- Two machine frames are bolted together through their posts, which are square tubes 40 mm wide with 3 mm walls. This part keeps the bolt from squeezing a post flat.
- It crosses the post from face to face; the post's walls are drilled to suit it.
- An M8 bolt passes through. Its head and its nut are both 13 mm across and bear on the part without washers.
- Clamping force: up to 15 kN.
- The two posts must meet face to face, so nothing may stand proud.
- Clean room, wiped with disinfectant; 216 a year.

This is a short column in pure compression, so a sawn piece of round tube does it. I take 304, which welds to the post and resists the disinfectant.

The bore is 9 mm, the normal clearance for M8. The outside is 14 mm, so the 13 mm head rests wholly on the tube's end, and the nut does but for its corners. The section is π/4 × (14² − 9²) = 90 mm², and 15 kN gives 166 MPa, below the 205 MPa at which 304 yields. A 12 mm tube would have 50 mm² and see 303 MPa.

The length is 40 mm, the post's own width, so that both ends lie flush and the posts can meet. The weld round each end must be ground flush as well, or its bead holds the posts apart and keeps the bolt's head and nut from lying flat.

CAD program (CadQuery, mm):

```python
"""Crush tube."""

import cadquery as cq

CLEAR = {2: 2.4, 2.5: 2.9, 3: 3.4, 4: 4.5, 5: 5.5, 6: 6.6, 8: 9, 10: 11, 12: 13.5}
TUBE = 40
CRUSH_TUBE = 14

bore = CLEAR[8]
outer = CRUSH_TUBE
length = TUBE

result = cq.Workplane("XY").circle(outer / 2).circle(bore / 2).extrude(length)
```
